One shaft carries everything that spins in a 0.55 kW brake motor. Positions are in mm from the front face of the rotor core, positive toward the fan.

- Pinion: bore 12, from -112 to -94, key 4 x 4 x 14
- Lip seal on 17 mm: -71.5 to -64.5
- Bearing 6303 (bore 17): -60 to -46
- Rotor core: bore 22, 0 to 75, pressed on from the pinion end
- Bearing 6203 (bore 17): 108 to 120
- Brake hub: bore 15, 128 to 140, key 5 x 5 x 10
- Lip seal on 14 mm: 171 to 178
- Plastic fan: D-shaped bore 12, flat 4.8 from the axis, 209 to 227

Loads: 3.9 Nm at 1,360 r/min; 10 Nm at rest from the brake, which puts 800 N across the pinion. Pinion, front bearing, brake hub and fan must be held endways. 5,000 a year.

The parts go on from both ends, so the diameters step down from a 24 mm collar behind the core. The collar stops the core at 75 and the rear bearing at 108. The core's seat is 22.06 mm, a 0.06 mm press fit, with a cone before it to lead in.

The 14 mm seal has no such lead-in: it goes on from the fan end over the square edge at 209, which would cut its lip. A cone there would take away the shoulder that stops the fan, so the seal is fitted over a tapered sleeve, 12.1 mm inside and 14.2 mm outside, pushed up to that edge and drawn off before the fan goes on. The sleeve stands 0.1 mm above the edge, more than the 0.06 mm by which it can sit off centre.

C45 is strong enough unhardened. The weakest place is the circlip groove beside the front bearing, 16.2 mm across and 42.5 mm from the pinion's middle: 800 x 42.5 / 417 = 82 MPa with the brake holding.

Unhardened, though, it is too soft under the two seal lips, which need at least 45 HRC and would wear grooves and leak. So the bands from -74 to -66 and from 169 to 177 are induction-hardened to at least that before they are ground.

Shoulders and four circlip grooves hold pinion, front bearing, brake hub and fan. Closed keyways take the two keys, and a milled flat drives the fan.

The shaft is 345 mm long and slender, so both ends have centre holes. It is turned against the tailstock, and the seats are ground on the same centres to run true.

CAD program (CadQuery, mm):

```python
"""Rotor shaft, C45, induction-hardened under the seal lips: z from -74 to -66 and from 169 to 177."""

from math import radians, tan
import cadquery as cq

GASKET_GAP = 0.5
TIGHT = 0.01
GEAR_X = 98
PINION_W = 18
PINION_BORE = 12
KEYS = {12: (4, 4, 2.5, 1.8), 15: (5, 5, 3, 2.3), 20: (6, 6, 3.5, 2.8), 35: (10, 8, 5, 3.3), 48: (14, 9, 5.5, 3.8)}  # DIN 6885: wide, high, depth in shaft and hub
CLIPS = {12: (11.5, 1, 1.8), 15: (14.3, 1, 2.2), 17: (16.2, 1, 2.3), 20: (19, 1.2, 2.6),  # DIN 471: groove, thickness, widest section
         47: (49.5, 1.75, 4.4), 52: (55, 2, 4.7), 85: (88.5, 3, 7.2)}  # DIN 472
CLIP_PLAY = 0.1
FRONT_BEARING = (17, 47, 14)
FLANGE_X = 132
GEAR_KEY = 14
SHIELD_X, FRAME_X, FRAME_L = FLANGE_X + GASKET_GAP, 171, 140
REAR_X = FRAME_X + FRAME_L
SHIELD_SEAT = 22.5
CORE_X = 201
CORE_L = 75
JOURNAL = 22
ROTOR_COLLAR = 24
FAN_SEAT = 12
FAN_FLAT = 4.8
FACE_Z = 22
REAR_SEAT = (-2, 11.5)
HUB_L = 12
BRAKE_BORE = 15
HUB_KEY = 10
BRAKE_SEAL = (14, 24, 7)  # fitted over a tapered sleeve, as the fan's shoulder has a square edge
DISC_X = REAR_X + FACE_Z
HUB_X = DISC_X - 4  # the hub starts 4 in front of the brake disc; the plate that presses on the disc from behind clears the hub until 3 have worn off
FAN_X = 410
FAN_HUB = 18


def turned(*points):
    """A solid of revolution about Z through (radius, z) corners."""
    return cq.Workplane("XZ").polyline(points).close().revolve(360, (0, 0), (0, 1))


def ring(bore, outside, length, z=0):
    return cq.Workplane("XY", origin=(0, 0, z)).circle(outside / 2).circle(bore / 2).extrude(length)


def keyseat(d, length, z):
    """The closed keyway in a shaft along Z, on its +X side."""
    wide, high, depth, _ = KEYS[d]
    return cq.Workplane("YZ", origin=(d / 2 - depth, 0, z)).slot2D(length, wide, 90).extrude(high)


def clip_groove(d, z, way):
    """The circlip groove whose flank next to the held part is at z; way is the side that the clip lies on."""
    groove, width = CLIPS[d][0], CLIPS[d][1] + CLIP_PLAY
    return ring(groove, d + 2, width, min(z, z + way * width))


def centre_hole(z, way):
    """DIN 332 centre in a shaft's end at z; way points into the shaft."""
    return turned((0, z), (2, z), (0, z + way * 2 / tan(radians(30))))


def rotor_stations():
    """Shoulders along the rotor shaft, from the front of its core: pinion, front bearing, rear bearing, brake hub, fan."""
    return [x - CORE_X for x in (GEAR_X + PINION_W / 2, SHIELD_X + SHIELD_SEAT, REAR_X + REAR_SEAT[0], HUB_X, FAN_X)]


def rotor_profile():
    pinion, front, rear, hub, fan = rotor_stations()
    a, b, c, d, e = [(size + TIGHT) / 2 for size in (PINION_BORE + TIGHT, FRONT_BEARING[0], BRAKE_BORE + TIGHT, FAN_SEAT - 3 * TIGHT, JOURNAL + 5 * TIGHT)]
    start, end, body, collar, seal = pinion - PINION_W - 3, fan + FAN_HUB + 3, JOURNAL / 2 - 0.5, ROTOR_COLLAR / 2, BRAKE_SEAL[0] / 2
    return [(a - 0.5, start), (a, start + 0.5), (a, pinion), (b - 0.5, pinion), (b, pinion + 1.5), (b, front), (body, front), (body, -3), (e, -1), (e, CORE_L), (collar, CORE_L),
            (collar, rear), (b, rear), (b, hub - 0.3), (b - 0.3, hub), (c, hub), (c, hub + HUB_L + 3), (seal, hub + HUB_L + 4), (seal, fan), (d, fan), (d, end - 0.5), (d - 0.5, end)]


def rotor_grooves():
    """Circlip grooves: shaft size, flank next to the held part, side of the clip."""
    pinion, front, _, hub, fan = rotor_stations()
    return [(PINION_BORE, pinion - PINION_W, -1), (FRONT_BEARING[0], front - FRONT_BEARING[2], -1), (BRAKE_BORE, hub + HUB_L, 1), (FAN_SEAT, fan + FAN_HUB, 1)]


(pinion, _, _, hub, fan), profile = rotor_stations(), rotor_profile()
start, end = profile[0][1], profile[-1][1]

shaft = turned((0, start), *profile, (0, end))
for groove in rotor_grooves():
    shaft = shaft.cut(clip_groove(*groove))

fan_flat = cq.Workplane("XY", origin=(FAN_FLAT, 0, fan + 1)).box(FAN_SEAT, FAN_SEAT, 2 * FAN_HUB, centered=(False, True, False))

result = (
    shaft
    .cut(keyseat(PINION_BORE, GEAR_KEY, pinion - PINION_W / 2))
    .cut(keyseat(BRAKE_BORE, HUB_KEY, hub + HUB_L / 2))
    .cut(centre_hole(start, 1))
    .cut(centre_hole(end, -1))
    .cut(fan_flat)
)
```
